Design the beam that gives a palletizer's base its wide stance at the conveyor end. Heights are from the floor, and sideways positions from the beam's middle.

- Above: a welded steel deck, underside at 126 mm.
- Below: two levelling-foot bosses, 24 mm in diameter, enter from underneath at ±400 mm, 18 mm from the beam's centre line towards the conveyor. Their lower ends are at 24 mm.
- Ends: a pallet guide's fork straddles each end. It is 82 mm wide inside and takes a 1 mm shim on each side. Its back is at ±495.5 mm. An M12 bolt crosses at ±446.5 mm, 74 mm up. Round it, a steel sleeve 20 mm outside, 14 mm inside and 72 mm long is welded in between the beam's walls, so that tightening the bolt doesn't crush them.
- Conveyor side: two 20 mm docking pins enter 30 mm deep at ±200 mm, 96 mm up.
- One foot may carry 2 kN on an uneven floor. The base's rails hold the beam near ±100 mm.
- Volume: 100 a year.

Everything meets this beam from a different side, so it needs flat faces and a hollow inside. Stock rectangular tube in S235 gives both with one saw cut at each end and drilled holes.

The forks fix the width: 82 mm less two shims is 80. A height of 100 mm fills the space from the deck down to 26 mm, so the bosses stand 2 mm proud for their welds. The wall is 4 mm. With 2 kN at a foot and a 300 mm lever, the stress is 600,000 / 37,900 = 16 MPa.

The length is 974 mm. That leaves 8.5 mm before each fork's back, for an end cap and some swing.

The M12 holes are 13.5 mm and go through both walls. The docking holes are 21 mm, through the conveyor-side wall only, so the pins have 0.5 mm all round. The boss holes are 24.5 mm, in the bottom wall only.

CAD program (FreeCAD, mm):

```python
"""Cross beam. The origin is its middle, 76 mm above the floor; x runs towards the conveyor and z up."""

import FreeCAD as App
import Part
from FreeCAD import Vector

BEAM_Z = 26
BEAM_WIDE = 80
BEAM_HIGH = 100
BEAM_WALL = 4
BEAM_MID = BEAM_Z + BEAM_HIGH / 2
CROSS_BEAM_HALF = 487
CAP_T = 3
FOOT_BOSS_D = 24
CROSS_FEET = (18, 400)
DOCK_Y = 200
DOCK_Z = 96
DOCK_PIN_D = 20
GUIDE_Z = 74
ROOT_T = 8
ROOT_BOLT_IN = 49
ROOT_GAP = 5.5
CLEARANCE = {3: 3.4, 4: 4.5, 5: 5.5, 6: 6.6, 8: 9, 10: 11, 12: 13.5}


def holes(shape, places, d, deep):
    """Holes that start at the places and run against their z."""
    return shape.cut([Part.makeCylinder(d / 2, deep, origin, -z) for origin, z in places])


def rounded(wide, high, r, long):
    """A bar along y, about its middle, with its long edges rounded."""
    bar = Part.makeBox(wide, long, high, Vector(-wide / 2, -long / 2, -high / 2))
    return bar.makeFillet(r, [e for e in bar.Edges if e.BoundBox.YLength > long / 2])


def make_box_tube(wide, high, wall, long):
    """A stock rectangular tube along y, about its middle."""
    outside = rounded(wide, high, 2 * wall, long)
    inside = rounded(wide - 2 * wall, high - 2 * wall, wall, long)
    return outside.cut(inside)


ROOT_Y = CROSS_BEAM_HALF + CAP_T + ROOT_GAP + ROOT_T
ROOT_BOLT_Y = ROOT_Y - ROOT_T - ROOT_BOLT_IN


def dock_holes(face):
    return [(Vector(face * BEAM_WIDE / 2, side * DOCK_Y, DOCK_Z - BEAM_MID), Vector(face, 0, 0)) for side in (-1, 1)]


def foot_places(feet, z):
    return [(Vector(feet[0], side * feet[1], z), Vector(0, 0, -1)) for side in (-1, 1)]


def make_floor_beam(half, feet):
    """A tube across the floor, with a hole in its underside for the boss of each levelling foot."""
    beam = make_box_tube(BEAM_WIDE, BEAM_HIGH, BEAM_WALL, 2 * half)
    return holes(beam, foot_places(feet, -BEAM_HIGH / 2), FOOT_BOSS_D + 0.5, BEAM_WALL)


beam = make_floor_beam(CROSS_BEAM_HALF, CROSS_FEET)
root_bolts = [(Vector(BEAM_WIDE / 2, side * ROOT_BOLT_Y, GUIDE_Z - BEAM_MID), Vector(1, 0, 0)) for side in (-1, 1)]
beam = holes(beam, root_bolts, CLEARANCE[12], BEAM_WIDE)
beam = holes(beam, dock_holes(1), DOCK_PIN_D + 1, BEAM_WALL)

result = beam
Part.show(result)
```
